Between forearm and hand a robot's wrist link needs an outer half cover, two to a robot and 40 a year. From the wrist's bending axis, with x towards the hand and y outward along the axis, the forearm's round end of radius 37 bends by ±90 degrees, the hand, of radius 40 about x, rolls from x = 100.5 on, and the joint's board and cables reach a radius of 35. The inner half meets this one at y = -3 with a lip 2 mm high, set 1.4 mm in from the skin, on both edges from x = 43 to 97, and the frame has an outward M3 thread at x = 77, y = 35.

The hand sets the outside: I carry its radius of 40 back as a half tube, sintered in PA12 and painted. With 2.5 mm walls the inside is 37.5, which clears the cables.

The shell runs from x = 38 to 99.5. Its rear end is flat, 1 mm off the forearm's round end, and because that end is centred on the bending axis the gap stays the same over the whole bend. A 2 mm wall closes most of this end. At the hand it stays open, with a gap of 1 mm for the roll.

The rear gap is 1 mm only in the middle. To each side the flat end and the forearm make a jaw: 15 mm wide at its mouth when the wrist is straight, it closes to 7 mm at 90 degrees and can crush a finger. A filling would hit the bent forearm, so I ask the designer of the wrist's drive to make it stop and back off at 3 N m above what the load needs, which is 120 N on a finger 25 mm to the side of the axis. That holds only for a slow hand: with 3 kg in the grip it has some 0.2 kg m² about the axis, so 1.3 J at the drive's full 206 degrees/s, but 0.01 J at 20 degrees/s. So beyond 65 degrees to either side, where the jaw closes, I also ask that the wrist bend no faster than 20 degrees/s. Before the robot works near people both limits must be set, and a force gauge in the jaw must show that no more than 120 N comes on the finger.

Both long edges have a rebate that leaves 1.2 mm of skin over the other half's lip, so one screw is enough. Its post stands on the frame at y = 35. Only 5 mm is left there to the skin, and with a 2.5 mm floor an M3 cap head would stand 0.5 mm proud, where it can scratch the people the robot cares for. So I use an M3x8 with a button head: 1.65 mm high, it fits the same counterbore and lies 0.85 mm below the surface.

The model, in build123d, holds only the shell:

```python
"""Wrist outer shell."""

import functools
import math
from build123d import *

Y = Vector(0, 1, 0)
Z = Vector(0, 0, 1)
CUT = Mode.SUBTRACT
BOTH = (1, -1)


def frame(origin, z, x=None):
    return Location(Plane(origin, x_dir=x, z_dir=z))


WALL = 2.5  # printed covers
SEAM = 0.15  # each side of a split between covers
LIP_SET, LIP_H, LIP_PLAY = 1.4, 2, 0.2  # the lip of a half shell: how far it is set in from the skin, and laps into the other half
RUNNING_GAP = 0.5  # each side of a seam where two links' shells turn past each other
POST_FLOOR = 2.5  # under the head of a cover screw
CLEAR = {2.5: 2.9, 3: 3.4, 4: 4.5, 5: 5.5, 6: 6.6, 8: 9}
HAND_SEAM = 100
WRIST_R = 37
WRIST_IN = -44.5
WRIST_SEAM = -6
STRAP_OUT = -34.5
RING_TAB = 35
WRIST_POSTS = [((x, STRAP_OUT, 0), -Y) for x in (59, 76)] + [((77, RING_TAB, 0), Y)]  # the last takes a button head, which lies below the skin
HAND_R = 40


def disc(radius, x=0.0, y=0.0):
    return Face(Wire.make_circle(radius, Plane((x, y, 0))))


def chain(corners):
    """A face from corners that are a point, or the start, middle and end of an arc."""
    edges = []
    for here, ahead in zip(corners, corners[1:] + corners[:1]):
        if len(here) == 3:
            edges.append(Edge.make_three_point_arc(*here))
        if (here[-1] - ahead[0]).length > 1e-6:
            edges.append(Edge.make_line(here[-1], ahead[0]))
    return Face(Wire(edges))


def outline(points):
    """A polygon through (x, y) or (x, y, corner radius)."""
    spots, corners = [Vector(*p[:2]) for p in points], []
    for k, (point, spot) in enumerate(zip(points, spots)):
        if len(point) < 3 or not point[2]:
            corners.append([spot])
            continue
        back, on = (spots[k - 1] - spot).normalized(), (spots[(k + 1) % len(spots)] - spot).normalized()
        half = math.acos(back.dot(on)) / 2
        leg = point[2] / math.tan(half)
        corners.append([spot + back * leg, spot + (back + on).normalized() * point[2] * (1 / math.sin(half) - 1), spot + on * leg])
    return chain(corners)


def panel(x0, x1, y0, y1, radius=0):
    return outline([(x0, y0, radius), (x1, y0, radius), (x1, y1, radius), (x0, y1, radius)])


def along_y(sketch, a, b, mode=Mode.ADD):
    extrude(Plane.XZ.offset(-a) * sketch, b - a, dir=Y, mode=mode)


def along_z(sketch, a, b, mode=Mode.ADD):
    extrude(Plane.XY.offset(a) * sketch, b - a, dir=Z, mode=mode)


def revolved(profile):
    """A solid about z from (radius, z) or (radius, z, chamfer)."""
    spots, points = [Vector(*p[:2]) for p in profile], []
    for k, (point, spot) in enumerate(zip(profile, spots)):
        points += [spot + (spots[j % len(spots)] - spot).normalized() * point[2] for j in (k - 1, k + 1)] if len(point) > 2 else [spot]
    return Solid.revolve(Plane.XZ * chain([[p] for p in points]), 360, Axis.Z)


def sink(profile, points, out, at):
    cutter = revolved([(0, profile[0][1]), *profile, (0, profile[-1][1])])
    add([at * frame(p, -out) * cutter for p in points], mode=CUT)


def counterbored(points, out, size, head_depth, depth, at=Location()):
    head, bore = {3: 6.5, 4: 8, 5: 10, 6: 11}[size] / 2, CLEAR[size] / 2
    sink([(head, 0), (head, head_depth), (bore, head_depth), (bore, depth)], points, out, at)


def leave_posts(posts, length=70):
    """Cut from a cover's room, so that screw posts stand in the cover."""
    add([frame(p, out) * Solid.make_cylinder(4.8, length) for p, out in posts], mode=CUT)


def drill_posts(posts, length=70):
    for point, out in posts:
        counterbored([Vector(point) + out * length], out, 3, length - POST_FLOOR, length + 1)


def part_of(whole, plane, side):
    """What lies on one side of a seam."""
    with BuildPart() as part:
        add(whole)
        split(bisect_by=plane.offset(side * SEAM), keep=Keep.TOP if side > 0 else Keep.BOTTOM)
    return part.part


def lapped_half(whole, plane, side, lipped, flanks):
    """A half shell. Along each flank (start, end, inward) the half on the lipped side has a lip, and the other a rebate for it."""
    half, out = part_of(whole, plane, side), plane.z_dir * lipped
    play = LIP_PLAY * (side != lipped)
    with BuildPart() as part:
        add(half)
        for start, end, inward in flanks:
            a, b = (Vector(p) + (Vector(p) - Vector(q)).normalized() * play for p, q in ((start, end), (end, start)))
            rim = (Face(Wire.make_polygon([a, b, b - inward * 60, a - inward * 60])) & whole).face()
            lap = Pos(inward * (LIP_SET - play)) * rim
            if side == lipped:
                extrude(Pos(out * 2 * SEAM) * (lap & Pos(inward * LIP_PLAY) * rim), LIP_H + 2 * SEAM, dir=-out)
            else:
                extrude(lap, LIP_H + 2 * SEAM, dir=-out, mode=CUT)
    return part.part


def across(y):
    return Plane((0, y, 0), z_dir=Y)


def drum(sketch, a, b, edge):
    """A barrel along y whose end at b is rounded."""
    with BuildPart() as part:
        along_y(sketch, a, b)
        fillet(part.faces().sort_by(Axis.Y)[0 if b < a else -1].edges(), edge)
    return part.part


@functools.cache
def wrist_shell():
    def cuff(inset, end):
        side = outline([(0, 0), (0, 36 - inset), (34, HAND_R - inset, 100), (end, HAND_R - inset), (end, 0)])
        return Solid.revolve(side, 360, Axis.X)

    with BuildPart() as room:
        add(cuff(WALL, HAND_SEAM + 1))
        along_z(panel(-50, WRIST_R + 3, 5, 50), -50, 50, CUT)
        add(drum(disc(WRIST_R - WALL), WRIST_SEAM + 1, WRIST_IN + 2, 4))
        leave_posts(WRIST_POSTS)
    with BuildPart() as part:
        add(cuff(0, HAND_SEAM - RUNNING_GAP))
        add(drum(disc(WRIST_R), -2, WRIST_IN, 6))
        along_z(panel(-50, WRIST_R + 1, WRIST_SEAM - RUNNING_GAP, 50), -50, 50, CUT)
        add(room.part, mode=CUT)
        drill_posts(WRIST_POSTS)
    return part.part


side = 1

y = WRIST_SEAM + 3

result = lapped_half(wrist_shell(), across(y), side, -1, [((WRIST_R + 6, y, 0), (HAND_SEAM - 3, y, 0), s * Z) for s in BOTH])
```
